On top of a test stand, a sloping boom holds up a manikin at its front end, and its rear end wants to lift. This part ties that end down to the level beam below it. Both members are 50 mm square with flush outer faces, and each takes M6 screws on a 25 mm square. Take the centre of the beam's screw group as datum: the boom's group lies 68 mm straight above it, turned 19° because the boom rises towards the front. The upward pull is about 720 N. Twenty-four a year are needed, for indoor use from -20 to 50 °C.

Two flush faces side by side call for nothing more than a flat plate. I cut it by laser from 5 mm aluminium, so the angle between the two screw groups is in the outline and needs no jig.

There are eight 6.6 mm holes, four square to the beam and four turned by 19°. The outline follows the boom's edges at the top and the beam's width at the foot, with 3 mm corners. It ends 24 mm below the datum, just short of the beam's lower edge.

Load is no issue. Across two holes the plate keeps 50 - 13.2 = 36.8 mm of width, so 720 N gives 720 / (36.8 × 5) = 4 MPa. Each of the four screws in a group holds 180 N by friction.

The part in FreeCAD (millimetres):

```python
"""Heel plate, drawn where it sits in the stand's side view: x runs to the rear and y up from the floor.

The middle of the beam's screw group, the datum, is at x = 325, y = 1725.
"""

import FreeCAD as App
import Part
from FreeCAD import Vector

BOTH = (-1, 1)
Z = Vector(0, 0, 1)
CLEAR = {3: 3.4, 4: 4.5, 5: 5.5, 6: 6.6, 8: 9, 10: 11}
PROFILE = 50
SLOT_PITCH = 25
HALF = PROFILE / 2
CAGE_TOP = 1700
HEEL_Y = 374
BOOM_SLOPE = 19
SLEEPER_TOP = CAGE_TOP + PROFILE
PLATE = 5
PLATE_R = 3
HEEL_PLATE_Y = 325
HEEL_PLATE_AT = 60


def on_boom(along, above=0):
    return Vector(HEEL_Y, SLEEPER_TOP, 0) + App.Rotation(Z, -BOOM_SLOPE).multVec(Vector(-along, HALF + above, 0))


def corners(width, height):
    return [(a * width / 2, b * height / 2) for a in BOTH for b in BOTH]


def plate(points, thickness, bores, radius=PLATE_R):
    """A polygon with rounded corners."""
    piece = Part.Face(Part.makePolygon([*points, points[0]])).extrude(Z * thickness)
    uprights = [e for e in piece.Edges if e.BoundBox.ZLength > thickness / 2]
    piece = piece.makeFillet(radius, uprights)
    return piece.cut([Part.makeCylinder(CLEAR[6] / 2, thickness, at) for at in bores])


QUAD = corners(SLOT_PITCH, SLOT_PITCH)

points = [on_boom(HEEL_PLATE_AT + a * HALF, b * HALF) for a, b in ((-1, 1), (1, 1), (1, -1))]
points += [Vector(HEEL_PLATE_Y + s * HALF, CAGE_TOP + 1, 0) for s in BOTH]

quad_bores = [Vector(HEEL_PLATE_Y + u, CAGE_TOP + HALF + v, 0) for u, v in QUAD]
boom_bores = [on_boom(HEEL_PLATE_AT + u, v) for u, v in QUAD]

result = plate(points, PLATE, quad_bores + boom_bores)
Part.show(result)
```
